On the front edge of a toy robot's bumper sits one small red button, as a marker lamp that doesn't light. A child of eight pushes it in and pulls it out by hand, many times over.

It goes into a hole 4.9 mm across in an ABS panel. Measured from the panel's face, the hole has a recess 6 mm across and about 1 mm deep, then grips down to 6.7 mm, and opens into a free space behind. Neighbouring holes are 8 mm away and may carry pieces of the same width, so it must stay under 8 mm across. About 10 N should seat it or free it. We need 50,000 a year, for indoor use.

Something that snaps in hundreds of times needs a spring, and here the piece itself must be it. That rules out clear polycarbonate, which is no stiffer but cracks sooner when it is bent again and again: I mould it in opaque red acetal.

Behind the plate is a hollow pin, 4.84 mm across, so free in its hole. A 1.2 mm slot splits it into two halves. Near the tip they carry a friction land of 4.96 mm and a bead of 5.3 mm, which snaps out just past the hole's end. Each half bends by 0.2 mm over about 6 mm, a strain of roughly 2%. The bead has a ramp on both sides, so the pin also comes out again.

The plate is 7.8 mm across and 2.8 mm thick: it covers the recess, clears its neighbours and gives fingernails an edge. A hollow stud, 4.8 mm across, finishes the front. The mould splits along the axis, with a core pin from each end.

The part in CadQuery (millimetres):

```python
"""Red stud. A round plate with a hollow stud in front and a friction pin behind; opaque acetal, so that the pin springs"""

import math
import cadquery as cq

PITCH = 8
BEAM_H = 7.8
HALF = BEAM_H / 2
LAND = 2.9  # the panel's hole grips for about this length on each side of its middle, which lies PITCH / 2 behind the plate
PIN_D, PIN_GRIP_D = 4.84, 4.96  # free in its hole; and over the friction lands, which lie on its springy halves
PIN_GRIP_L = 2.2
PIN_BORE = 3.1
COLLAR = 0.8
LIP_D, LIP_RAMP = 5.3, 0.3  # a bead with a ramp of 30 degrees or less on each side: a pin goes in and comes out with about 10 N
PIN_SLOT_W, PIN_SLOT_L = 1.2, 6.6
DRAFT = 0.6  # degrees, on all deep walls
SLOPE = math.tan(math.radians(DRAFT))


def pin_end(length, side):
    """The outline of a pin's last step: its friction land, and a bead that cams in and out of the hole."""
    foot, tip = length - PITCH / 2 + LAND + 0.1, length - 0.15
    return [(r, side * z) for r, z in (
        (PIN_D / 2, foot - PIN_GRIP_L - 0.4), (PIN_GRIP_D / 2, foot - PIN_GRIP_L), (PIN_GRIP_D / 2, foot), (LIP_D / 2, foot + LIP_RAMP),
        (LIP_D / 2, foot + LIP_RAMP + 0.08), (PIN_D / 2 - 0.04, tip), (PIN_BORE / 2 + SLOPE * length, tip))]


def pin_slots(body, tip):
    """Splits the tip; beads and lands run out toward the slots, so that the halves can close."""
    slot = (
        cq.Workplane("XZ", origin=(0, 0, tip))
        .slot2D(2 * PIN_SLOT_L, PIN_SLOT_W, 90)
        .extrude(PITCH, both=True)
    )
    outside = (
        cq.Workplane("XY", origin=(0, 0, math.copysign(2 * COLLAR, tip)))
        .rect(PITCH, PITCH)
        .slot2D(LIP_D + 0.1, PIN_D + 0.02)
        .extrude(tip)
    )
    return body.cut(slot).cut(outside)


plate_and_stud = [(HALF, 0), (HALF, 2.8), (2.4, 2.8), (2.4, 4.5), (1.4, 4.5), (1.4, 2), (0, 2)]
stud = (
    cq.Workplane("XZ")
    .polyline([(0, 0), (PIN_BORE / 2, 0), *pin_end(PITCH, -1)[::-1], (PIN_D / 2, 0), *plate_and_stud])
    .close()
    .revolve(360, (0, 0, 0), (0, 1, 0))
)

result = pin_slots(stud, -PITCH)
```
